Staff work four controls at the back of a serving robot, and these need a recessed panel. Heights are from the floor and depths from the robot's middle.

The panel stands on a 3 mm deck whose top is at 299 mm and whose rear edge is at 113 mm. Two 4.5 mm holes in it lie 62 mm to either side, at 100 mm depth. The skirt behind has an opening 148 x 44 mm with 12 mm corners, centred at 345 mm height. Its inner face lies about 152 mm deep at the middle and 142 mm at the opening's ends, and its wall is 3 mm. The skirt comes off rearward and must not touch this part.

Controls: a rocker switch for a 23 mm hole and a panel of 0.8 to 2.5 mm, a breaker with an 11 mm neck, a keyed 12 mm toggle that reaches 29.5 mm from the panel's back, and a 16 mm charging socket. None may stand out of the skirt. Hands push or pull with 50 N. Expect spilt drinks. 120 a year.

The rim has to follow the skirt's curve, while panel, walls and foot should be one piece. At 120 a year a mould wouldn't pay, so I print it in PA12 powder, which needs no supports.

The panel is 2 mm thick to suit the rocker's clips, and its back lies at 124 mm. The toggle's tip then reaches 153.5 mm, inside the skirt's outer face at about 155 mm.

Walls of 3 mm surround a pocket of the opening's own size and end 1.5 mm short of the skirt, so the skirt can be trimmed and removed freely. With a level floor and an open gap, spilt drinks would run through those 1.5 mm and drip onto the batteries below. So the floor falls 2 mm in 27 from the panel toward the rim, and a strip of soft closed-cell foam, 3 mm wide and 3 mm thick, is stuck all round the rim, with its ends meeting at the top. The skirt squeezes it to 1.5 mm. Drinks then run out over the opening's lower edge, and only the foam touches the skirt.

The four holes stand 35 mm apart. A small key in the toggle's hole stops the switch from turning.

A 6 mm web, 124 mm wide, joins the pocket to a 6 mm foot with two screw holes. Squeezed to half, soft foam presses with about 0.05 N/mm2, so the strip's 1100 mm2 push the pocket forward with 55 N. Together with a 50 N push at the controls, 46 mm above the deck, that gives 4.8 N m, about 6.5 MPa in the web.

CAD program (build123d, mm):

```python
"""Switch well."""

import functools
import math
from build123d import *

WALL = 3
SEAM = 0.3  # taken off the key, so that it slips into the toggle's keyway
WELL_GAP = 1.5  # closed by a strip of soft foam, 3 x 3, stuck on the rim
WELL_FALL, WELL_DEPTH = 2, 27  # the floor's fall, and the depth that it takes, just past the rim
CLEARANCE = {3: 3.4, 4: 4.5, 5: 5.5, 6: 6.6, 8: 9}
SKIRT = [(28, 280, 280, 280, 2, 2), (42, 302, 302, 302, 2, 2), (60, 323, 323, 323, 2, 2), (84, 333, 333, 333, 2, 2), (105, 324, 323, 325, 2, 2),
         (130, 300, 296, 304, 2, 2), (160, 264, 256, 268, 2, 2), (190, 229, 215, 233, 2, 2.05), (220, 198, 181, 201, 2, 2.1), (250, 176, 155, 176, 2, 2.2),
         (285, 164, 139, 160, 2, 2.3), (320, 164, 132, 155, 2, 2.3), (371, 175, 133, 157, 2, 2.35), (430, 194, 134, 165, 2, 2.4), (490, 212, 133, 175, 2, 2.5),
         (535, 218, 128, 176, 2, 2.5), (580, 209, 118, 165, 2, 2.5), (620, 191, 104, 146, 2, 2.5), (660, 168, 86, 124, 2, 2.5), (700, 153, 78, 114, 2, 2.5),
         (730, 151, 77, 113, 2, 2.5)]
CHASSIS_T = 6
CHASSIS_Z = 22
FLOOR_Z = CHASSIS_Z + CHASSIS_T
LOWER_PILLAR = (130, 56, 190)
UPPER_PILLAR = (100, 55, 75)
DECK_T = 3
LOWER_DECK_Z = FLOOR_Z + LOWER_PILLAR[2]
UPPER_DECK_Z = LOWER_DECK_Z + DECK_T + UPPER_PILLAR[2]
WELL_W, WELL_H, WELL_R, WELL_Y, WELL_Z, WELL_T, WELL_FOOT, WELL_PITCH, WELL_SCREW = 148, 44, 12, 126, 345, 2, 6, 35, (62, 100)
SWITCH_X, BREAKER_X, RELEASE_X, CHARGER_X = (k * WELL_PITCH for k in (1.5, 0.5, -0.5, -1.5))
AROUND = [2 * math.pi * (k % 48) / 48 for k in range(49)]


def facing(origin, way):
    """The place at origin whose z points that way."""
    return Plane(origin, z_dir=way).location


ROUND_ROCKER_SWITCH_HOLE = 23  # hole in the panel
TOGGLE_D = 12  # bush thread, major diameter
TOGGLE_KEYWAY = (1.8, 2)  # twice its depth, and its width


def blend(rows, count):
    """Rows at even steps, on smooth curves through the given ones."""
    steps = [math.dist(a, b) for a, b in zip(rows, rows[1:])]
    rates = [[(v - u) / h for u, v in zip(a, b)] for a, b, h in zip(rows, rows[1:], steps)]
    slopes = [rates[0], *([(p * k + q * h) / (h + k) for p, q in zip(a, b)] for a, b, h, k in zip(rates, rates[1:], steps, steps[1:])), rates[-1]]
    out = []
    for i in range(count):
        s, k = i * sum(steps) / (count - 1), 0
        while k < len(steps) - 1 and s > steps[k]:
            s, k = s - steps[k], k + 1
        t, h = s / steps[k], steps[k]
        out.append([(1 + 2 * t) * (1 - t) ** 2 * a + t * (1 - t) ** 2 * h * p + t * t * (3 - 2 * t) * b + t * t * (t - 1) * h * q
                    for a, b, p, q in zip(rows[k], rows[k + 1], slopes[k], slopes[k + 1])])
    return out


def inside(rings, wall):
    """The flat rings of points that lie a wall's thickness within the given ones."""
    inner = []
    for ring, before, after in zip(rings, [rings[0], *rings], [*rings[1:], rings[-1]]):
        middle, points = (ring[12] + ring[36]) / 2, []
        up = (ring[12] - ring[36]).cross(ring[0] - ring[24])
        for k in range(48):
            along = ring[k + 1] - ring[(k - 1) % 48] if k % 24 != 12 else ring[0] - ring[24]
            normal, across = along.cross(after[k] - before[k]).normalized(), along.cross(up).normalized()
            points.append(ring[k] + across * math.copysign(1, across.dot(middle - ring[k])) * wall / abs(normal.dot(across)))
        inner.append([*points, points[0]])
    return inner


def surface(rings):
    return Face.make_surface_from_array_of_points(rings, tol=0.1, min_deg=3, max_deg=3)


def skin(rings, wall=0):
    """A smooth solid through flat rings of points; with a wall, the room inside it."""
    face = surface(inside(rings, wall))
    return Solid(Shell([face, *(Face(Wire(edge)) for edge in face.edges() if edge.is_closed)]))


def upright_rings(rows, count):
    rings = []
    for z, half, front, back, full_front, full_back in blend(rows, count):
        ring = []
        for t in AROUND:
            depth, n = (back, full_back) if math.cos(t) > 0 else (front, full_front)
            r = (abs(math.cos(t)) ** n + abs(math.sin(t)) ** n) ** (-1 / n)
            ring.append(Vector(half * r * math.sin(t), depth * r * math.cos(t), z))
        rings.append(ring)
    return rings


@functools.cache
def skirt_body(wall=0):
    return skin(upright_rings(SKIRT, 80), wall)


foot_z, (screw_x, screw_y) = UPPER_DECK_Z + DECK_T, WELL_SCREW
with BuildPart() as well:
    with BuildSketch(Plane.XZ.offset(WELL_T - WELL_Y)):
        with Locations((0, WELL_Z)):
            RectangleRounded(WELL_W + 2 * WALL, WELL_H + 2 * WALL, WELL_R + WALL)
    extrude(amount=-60)
    add(skirt_body(WALL + WELL_GAP), mode=Mode.INTERSECT)
    with Locations((0, WELL_Y - WELL_T, foot_z)):
        Box(WELL_W - 2 * WELL_R, WELL_FOOT, WELL_Z - WELL_H / 2 - foot_z, align=(Align.CENTER, Align.MIN, Align.MIN))
    with BuildSketch(Plane.XY.offset(foot_z)):
        with Locations((0, screw_y - 7)):
            RectangleRounded(2 * screw_x + 14, WELL_Y - WELL_T + WELL_FOOT + 7 - screw_y, 7, align=(Align.CENTER, Align.MIN))
        with Locations((screw_x, screw_y), (-screw_x, screw_y)):
            Circle(CLEARANCE[4] / 2, mode=Mode.SUBTRACT)
    extrude(amount=WELL_FOOT)
    for depth, rise in ((0, WELL_FALL), (WELL_DEPTH, 0)):  # the floor falls toward the rim, so that drinks run out
        with BuildSketch(Plane.XZ.offset(-WELL_Y - depth)):
            with Locations((0, WELL_Z + rise / 2)):
                RectangleRounded(WELL_W, WELL_H - rise, WELL_R)
    loft(mode=Mode.SUBTRACT)
    for x, hole in ((SWITCH_X, ROUND_ROCKER_SWITCH_HOLE), (BREAKER_X, 11.2), (RELEASE_X, TOGGLE_D + 0.2), (CHARGER_X, 16.2)):
        with Locations(facing((x, WELL_Y, WELL_Z), (0, 1, 0))):
            Cylinder(hole / 2, 10, mode=Mode.SUBTRACT)
    with Locations((RELEASE_X, WELL_Y, WELL_Z + TOGGLE_D / 2)):  # key in the toggle's keyway
        Box(TOGGLE_KEYWAY[1] - SEAM, WELL_T, TOGGLE_KEYWAY[0] - SEAM, align=(Align.CENTER, Align.MAX, Align.CENTER))

result = well.part
```
